Juice falls from a 76 mm opening into this bowl, which is then carried to the table. Datum: the base it stands on, at the middle of the rear wall. The opening is centred 79 mm forward and its underside is 83.5 mm up. The bowl slides in from the front between two posts that leave 129 mm, with their front faces 149 mm forward. At the rear, a tab with rivet heads covers the first 17 mm of the base.

It must hold at least 500 ml and be easy to draw out with one hand. Users should see how full it is. Citrus juice, food-contact rules and the dishwasher apply. 30,000 a year.

I use translucent PP: it shows the level, resists acid and dishwashers, and suits injection moulding at this volume. The floor is 1.6 mm thick. The side wall is about 1.4 mm just under the rim and up to 1.6 mm lower down; the rim itself is 1.9 mm and the foot ring 2.05 mm.

The gap between the posts sets the width. At 124 mm the bowl passes with 2.5 mm a side. At 80.5 mm high it clears the cup by 3 mm. That gives about 690 ml to the brim, and a mouth wide enough to catch the juice even if the bowl stands a little off centre.

It stands on a 98 mm foot ring, small enough to stay clear of the rivet heads. A broad lip reaches 24.5 mm out from the wall, so that its tip comes forward of the posts and fingers can draw the bowl out.

The foot flares below a waist, so the mould needs two slides there. The gate sits at the tip of the lip.

CAD program (CadQuery, mm):

```python
"""Bowl. Origin: under the middle of the foot; the lip points to -y."""

import cadquery as cq

BOWL_R, BOWL_H, BOWL_WALL, BOWL_BEAD = 62, 80.5, 1.6, 0.6  # it passes the posts by 2.5 a side, and the cup by 3
BOWL_FOOT_R, BOWL_WAIST, BOWL_BELLY = 49, (46.5, 8.5), (57.5, 42)  # (radius, height)
LIP_REACH, LIP_ROOT, LIP_TIP, LIP_CORNER_R = 86.5, (50.5, 34), (32, 82.5), 18  # (half width, forward)
LIP_T, LIP_DOWN, LIP_DROOP, LIP_BLEND = 1.6, 3.5, 4, 1


def lip_line(up=0):
    """Three points of the lip's middle line, from the wall outward, raised by up."""
    z = BOWL_H - LIP_DOWN + up
    return [(BOWL_R, z), ((BOWL_R + LIP_REACH) / 2, z - 0.7 * LIP_DROOP), (LIP_REACH + LIP_T, z - LIP_DROOP)]


(waist_r, waist_z), (belly_r, belly_z), wall = BOWL_WAIST, BOWL_BELLY, BOWL_WALL
shoulder, inner_rim = (BOWL_R - BOWL_BEAD, BOWL_H - LIP_DOWN - 2 * BOWL_BEAD), (BOWL_R - BOWL_BEAD / 2 - wall, BOWL_H)

outline = (
    cq.Workplane()
    .moveTo(waist_r - wall, waist_z)
    .lineTo(0, waist_z)
    .lineTo(0, waist_z - wall)
    .lineTo(waist_r - wall, waist_z - wall)
    .lineTo(BOWL_FOOT_R - wall, 0)
    .lineTo(BOWL_FOOT_R, 0)
    .lineTo(BOWL_FOOT_R, wall)
    .lineTo(*BOWL_WAIST)
    .threePointArc(BOWL_BELLY, shoulder)
    .lineTo(*lip_line()[0])
    .lineTo(BOWL_R - BOWL_BEAD / 4, BOWL_H)
    .lineTo(*inner_rim)
    .threePointArc((belly_r - wall, belly_z), (waist_r - wall, waist_z))
    .close()
)
section = cq.Sketch().face(outline.val()).vertices(">Y").fillet(0.7).reset()
for corner, radius in (((waist_r - wall, waist_z), 2 * wall), (BOWL_WAIST, wall), ((waist_r - wall, waist_z - wall), wall / 2), (shoulder, wall)):
    section = section.vertices(cq.selectors.NearestToPointSelector(corner)).fillet(radius).reset()
bowl = cq.Workplane("XZ").placeSketch(section).revolve(360, (0, 0, 0), (0, 1, 0))

upper, lower = lip_line(LIP_T / 2), lip_line(-LIP_T / 2)
upper[0], lower[0] = (BOWL_R - wall / 8, upper[0][1]), (shoulder[0] - wall / 8, lower[0][1])
above, below, inside = upper[0][1] + wall, lower[0][1] - wall, BOWL_R - wall
outline = (
    cq.Workplane()
    .moveTo(*upper[0])
    .threePointArc(upper[1], upper[2])
    .lineTo(*lower[2])
    .threePointArc(lower[1], lower[0])
    .lineTo(lower[0][0], below)
    .lineTo(inside, below)
    .lineTo(inside, above)
    .lineTo(upper[0][0], above)
    .close()
)
section = cq.Sketch().face(outline.val())
for root in (upper[0], lower[0]):
    section = section.vertices(cq.selectors.NearestToPointSelector(root)).fillet(LIP_BLEND).reset()
lip = cq.Workplane("XZ").placeSketch(section).revolve(360, (0, 0, 0), (0, 1, 0))

(root_x, root_y), (tip_x, tip_y) = LIP_ROOT, LIP_TIP
outline = (
    cq.Workplane()
    .moveTo(-tip_x, -tip_y)
    .lineTo(-root_x, -root_y)
    .lineTo(root_x, -root_y)
    .lineTo(tip_x, -tip_y)
    .threePointArc((0, -LIP_REACH), (-tip_x, -tip_y))
    .close()
)
plan = cq.Sketch().face(outline.val()).vertices("<Y").fillet(LIP_CORNER_R).reset()
lip = lip.intersect(cq.Workplane("XY").placeSketch(plan).extrude(BOWL_H))

result = bowl.union(lip)
```
